Two folding support legs hang at the rear of a demolition robot, between a pair of upright plates 128 mm apart. Design the plate that lies against the chassis. One per robot, 250 a year.

Positions are from the robot's middle plane and the floor. Each leg turns on a 35 mm pin, 220 mm out and 325 up. Its cylinder's pin sits in a 60 mm round boss, 160 out and 455 up. Cross pieces join the two plates at 215 and 515 up.

The chassis pad is 124 mm wide, from 175 to 500 up. It has M16 threads at ±32, 275 and 385 up, and 16 mm dowels on the middle plane at 242 and 418, standing 12 mm proud with 1.6 mm chamfers. Four leg hoses leave through a 60 mm wide notch above 456.

One foot, 710 out, may bear 12.5 kN alone. Each plate then takes 40 kN at the leg pin and 44 kN at the cylinder pin.

When one foot bears alone it tries to turn the whole bracket on its pad: 12.5 kN × 0.71 m = 8.9 kN m. The two dowels are 176 mm apart and take 50 kN each if the bolts' friction is ignored. On 10.4 mm of dowel in contact that is about 300 MPa, so I choose 12 mm S355 and would not go thinner.

The plate is flat and laser-cut, with a wing on each side for both legs. At the leg pin 40 kN bears on 35 × 12 mm, or 95 MPa. A 50 mm radius round that hole leaves 32 mm of metal. The cylinder's boss is welded into a 60.4 mm hole.

The pin bores are reamed in line after welding, because heat moves them. One dowel gets a 16.1 mm hole and the other a slot along the line between them, so spacing errors do not jam. An 88 x 42 mm window passes the hoses, and four 9 mm holes hold the bracket on the mill.

CAD program (FreeCAD, mm):

```python
"""Rear bracket back."""

import math
import FreeCAD as App
import Part
from FreeCAD import Vector

CLEAR = {3: 3.4, 4: 4.5, 5: 5.5, 6: 6.6, 8: 9, 10: 11, 12: 13.5, 16: 17.5}
PIN_D = 35
FORK_T = 12
WIDE_GAP = 128
HUB_D = 60
WELD_GAP = 0.4  # on the diameter, round a hub or boss in its plate
SEAT_D = HUB_D + WELD_GAP
BRACKET_BOLTS = [(y, z) for y in (-32, 32) for z in (275, 385)]
DOWEL_HOLE, DOWEL_SLOT = 16.1, 20  # what slides onto two dowels has a hole for one and a slot, in line with both, for the other
BRACKET_DOWELS = [(0, 242), (0, 418)]  # they take the twist when one foot bears alone
HOSE_NOTCH_Y, HOSE_NOTCH_Z = 30, 456
BRACKET_Z = (215, 515)
BRACKET_FLAT = 80
BRACKET_FIXTURE = [(y, z) for y in (-36, 36) for z in (330, 425)]  # holes in its back, by which it is held on the mill
LEG_PIVOT, LEG_CYLINDER_FOOT = (220, 325), (160, 455)  # outward, up


def polar(radius, angle):
    return radius * math.cos(math.radians(angle)), radius * math.sin(math.radians(angle))


def band_side(first, second):
    """The angle at which a band faces outward as it runs anticlockwise from one circle (y, z, radius) to the next."""
    (y0, z0, r0), (y1, z1, r1) = first, second
    return math.degrees(math.atan2(z1 - z0, y1 - y0) - math.acos((r0 - r1) / math.hypot(y1 - y0, z1 - z0)))


def lobed(*circles):
    """A face inside a band laid anticlockwise round the circles (y, z, radius)."""
    sides = [band_side(a, b) for a, b in zip(circles, circles[1:] + circles[:1])]

    def touch(k, angle):
        y, z, radius = circles[k % len(circles)]
        return Vector(0, y, z) + Vector(0, *polar(radius, angle))

    edges = []
    for k, (_, _, radius) in enumerate(circles):
        sweep = (sides[k] - sides[k - 1]) % 360
        if radius:
            edges.append(Part.Arc(*(touch(k, sides[k - 1] + sweep * part) for part in (0, 0.5, 1))).toShape())
        edges.append(Part.LineSegment(touch(k, sides[k]), touch(k + 1, sides[k])).toShape())
    return Part.Face(Part.Wire(edges))


def holes(points, diameter):
    """Cutters for round holes through the plate."""
    return [Part.makeCylinder(diameter / 2, FORK_T + 2, Vector(-1, y, z), Vector(1, 0, 0)) for y, z in points]


face = -WIDE_GAP / 2
through = Vector(FORK_T, 0, 0)
root = BRACKET_FLAT + 16
wing = [(root, BRACKET_Z[0], 0), (*LEG_PIVOT, 50), (*LEG_CYLINDER_FOOT, 46), (root, BRACKET_Z[1], 0)]
plate = lobed(*wing, *((-y, z, radius) for y, z, radius in reversed(wing))).extrude(through)

cutters = []
for side in (-1, 1):
    cutters += holes([(side * LEG_PIVOT[0], LEG_PIVOT[1])], PIN_D)
    cutters += holes([(side * LEG_CYLINDER_FOOT[0], LEG_CYLINDER_FOOT[1])], SEAT_D)
cutters += holes(BRACKET_BOLTS, CLEAR[16])
cutters += holes(BRACKET_FIXTURE, CLEAR[8])
cutters += holes([BRACKET_DOWELS[0]], DOWEL_HOLE)

y, z = BRACKET_DOWELS[1]
reach = (DOWEL_SLOT - DOWEL_HOLE) / 2
cutters.append(lobed((y, z - reach, DOWEL_HOLE / 2), (y, z + reach, DOWEL_HOLE / 2)).extrude(through))

y, low, high = HOSE_NOTCH_Y + 14 - 10, HOSE_NOTCH_Z + 10, HOSE_NOTCH_Z + 42 - 10
cutters.append(lobed((-y, low, 10), (y, low, 10), (y, high, 10), (-y, high, 10)).extrude(through))

result = plate.cut(cutters).translated(Vector(face - FORK_T, 0, 0))
Part.show(result)
```
